A gantry's hollow uprights are open at the side and below, and a belt drive turns inside, in a case with a 16 mm gauge hole in its side. Close the lowest part of that opening. One design should fit both uprights; 600 a year.

- Datum: x = 0 at the upright's outer rim, positive outward; y = 0 at its middle; z from the floor.
- The rim is about 13 mm wide, centred 163 mm either side of the middle. It ends at z = 560 and can be tapped.
- A motor comes out through the opening above z = 713. Another cover takes over from z = 680; it stands up to 134 mm further out and is open below.
- On the left upright a cable chain hangs beneath. Its end bracket is centred at x = -46, 20 mm from the middle, with M4 screws 44 mm apart across the bed. Allow 50 N.
- Cables in a row 66 mm wide rise from the chain into the upright, 112 mm from the middle, on the side away from the bracket.
- The guard must be earthed through its fixings.

An L of 2 mm DC01 closes two openings with one bend. The upright leg covers the rim from z = 545 to 690. It ends 10 mm above the next cover's lower edge and 23 mm under the motor. The floor passes below the upright's end and reaches 96 mm inward. The hollow is 116 mm deep, so a strip of 20 mm stays open along its inner wall.

Four M5 screws go into the middle of the rim, 163 mm either side. Toothed washers under their heads bite through the powder coat and earth the sheet.

The floor carries the chain: two holes for M4 clinch nuts, 44 mm apart, and a window of 76 x 70 mm, where a grommet protects the rising cables.

Turned end for end, the same piece fits the other upright. The price is an unused window there, which faces down and stays open. A hand fits through it, and a finger then reaches the running belt by the case's gauge hole, some 150 mm above. Blanking the window wouldn't cure that, as a hand also gets in under the next cover. So I've asked the belt case's designer to close the gauge hole in both uprights with a 16 mm plug, at most 20 mm long, that only a tool takes out. The model still lacks both plugs, and the machine mustn't run until both are in. With the plugs in, I accept the window to keep one part number.

CAD program (build123d, mm):

```python
"""Drive guard. Closes the upright's foot; on the left the chain hangs under it.

Drawn as it sits on the right upright; for the left one it is turned half round about z.
x counts from the gantry's middle, so the upright's rim is at x = 838.
"""

import math
from build123d import *

SHEET = 2
BEND_R = 2
CLEAR = {3: 3.4, 4: 4.5, 5: 5.5, 6: 6.6, 8: 9, 12: 13.5}
CLINCH_HOLE = 5.4
RIGHT = (1, 0, 0)
BACK = (0, 1, 0)
UP = (0, 0, 1)
DOWN = (0, 0, -1)
RIM_X = 838
FLARE_Y = 172
DRIVE_GUARD_Z, DRIVE_GUARD_X, DRIVE_GUARD_SCREWS, DRIVE_WINDOW = (545, 690), 742, (585, 665), (76, 70, -112)
RIM_Y = FLARE_Y - 9
Y_CHAIN_X = -792
Y_CHAIN_MOVING = 20
CHAIN_SCREW = 22
FOOT_ON = (Align.CENTER, Align.CENTER, Align.MIN)


def aim(point, way, across=None):
    """A place at point whose z runs along way."""
    return Plane(point, x_dir=across, z_dir=way).location


def about(size, middle=0):
    return middle - size / 2, middle + size / 2


def bosses(points, d, length, way=UP, mode=Mode.ADD):
    with Locations(*(aim(point, way) for point in points)):
        Cylinder(d / 2, length, align=FOOT_ON, mode=mode)


def holes(points, d, depth, way=DOWN):
    bosses(points, d, depth, way, Mode.SUBTRACT)


def nearest(sketch, point):
    return min(sketch.vertices(), key=lambda v: math.dist((v.X, v.Y), point))


def outline(plane, points):
    """A sketch through points (u, v) or (u, v, corner radius)."""
    with BuildSketch() as sketch:
        Polygon(*(p[:2] for p in points), align=None)
        for p in (p for p in points if len(p) > 2):
            fillet(nearest(sketch, p[:2]), p[2])
    return plane * sketch.sketch


def bent(plane, points, t=SHEET, r=BEND_R):
    """The section of a bent sheet. points run along one face, the metal lies on their left; (u, v, radius) gives a bend its own inside radius."""
    line = [Vector(*p[:2]) for p in points]
    ways = [(b - a).normalized() for a, b in zip(line, line[1:])]
    near, far = [], []
    for p, given, a, b in zip(line, points, [ways[0], *ways], [*ways, ways[-1]]):
        q = p + Vector(-a.Y - b.Y, a.X + b.X) * (t / (1 + a.dot(b)))
        inside, turn = given[2] if len(given) > 2 else r, a.cross(b).Z
        near.append((p.X, p.Y, inside + t * (turn > 0)) if a != b else (p.X, p.Y))
        far.append((q.X, q.Y, inside + t * (turn < 0)) if a != b else (q.X, q.Y))
    return outline(plane, near + far[::-1])


def along_y(y):
    """Sketch plane with u = x and v = z."""
    return Plane.XZ.offset(-y)


def along_z(z):
    return Plane.XY.offset(z)


def windows(plane, points, width, height, r=5):
    with BuildSketch() as sketch:
        with Locations(*points):
            RectangleRounded(width, height, r)
    return plane * sketch.sketch


with BuildPart() as piece:
    extrude(bent(along_y(-FLARE_Y), [(DRIVE_GUARD_X, DRIVE_GUARD_Z[0]), (RIM_X + SHEET, DRIVE_GUARD_Z[0]), (RIM_X + SHEET, DRIVE_GUARD_Z[1])]),
            2 * FLARE_Y, dir=BACK)
    holes([(RIM_X, y, z) for y in about(2 * RIM_Y) for z in DRIVE_GUARD_SCREWS], CLEAR[5], SHEET, RIGHT)
    holes([(x, -Y_CHAIN_MOVING, DRIVE_GUARD_Z[0]) for x in about(2 * CHAIN_SCREW, -Y_CHAIN_X)], CLINCH_HOLE, SHEET, UP)
    extrude(windows(along_z(DRIVE_GUARD_Z[0]), [(-Y_CHAIN_X, -DRIVE_WINDOW[2])], *DRIVE_WINDOW[:2]), SHEET, mode=Mode.SUBTRACT)

result = piece.part
```
